- Lines the hinge of a drone's folding arm. Each arm has two, one in each end of its socket; 2,400 a year.
- Pin: 11.97 mm, steel.
- Socket: 15 mm bore through a cheek 8 mm thick.
- Fork: its face is 1 mm from the socket's face on each side. The arm must not rattle up and down between them.
- Load in flight, not turning: 450 N x 786 mm of arm over 48 mm between bushes = 7.4 kN radially, and 450 N along the pin.
- Motion: 123° by hand, a few times a day, in dust and spray.

At 7.4 kN on 12 x 8 mm the pressure is 77 MPa. That is too much for a plain plastic bush that must not creep, and the pin hardly turns, so I choose solid phosphor bronze.

It is turned from bar in one piece with its flange. The flange is 0.9 mm thick and leaves 0.1 mm to the fork on each side: free to fold, but without visible rattle. At 24 mm across, it spreads the 450 N of lift at under 2 MPa.

The outside is 15.04 mm for a press fit in the 15 mm bore, with a small taper to start it straight. Pressing closes the bore by about 0.03 mm, so it is turned to 12.03 and needs no reaming afterwards.

The model, in build123d:

```python
"""Bush."""

from functools import cache
from build123d import *

BREAK = 0.5  # chamfer on the flange's outer edge
PIN_D = 12
BUSH_D, BUSH_L, BUSH_FLANGE_D, BUSH_FLANGE = 15, 8, 24, 0.9
BUSH_CLOSURE = 0.03  # the bush is bored so much over size, and closes as it is pressed in


def turned(*profile):
    """A solid of revolution about Z through (radius, z) corners."""
    with BuildPart() as part:
        with BuildSketch(Plane.XZ):
            Polygon(*profile, align=None)
        revolve(axis=Axis.Z)
    return part.part


def bush_profile():
    r, bore = BUSH_D / 2 + 0.02, (PIN_D + BUSH_CLOSURE) / 2
    return [(bore, -BUSH_L), (r - 0.3, -BUSH_L), (r, -BUSH_L + 0.6), (r, 0), (BUSH_FLANGE_D / 2, 0), (BUSH_FLANGE_D / 2, BUSH_FLANGE - BREAK), (BUSH_FLANGE_D / 2 - BREAK, BUSH_FLANGE), (bore + 0.3, BUSH_FLANGE), (bore, BUSH_FLANGE - 0.3)]


@cache
def make_bush():
    return turned(*bush_profile())


result = make_bush()
```
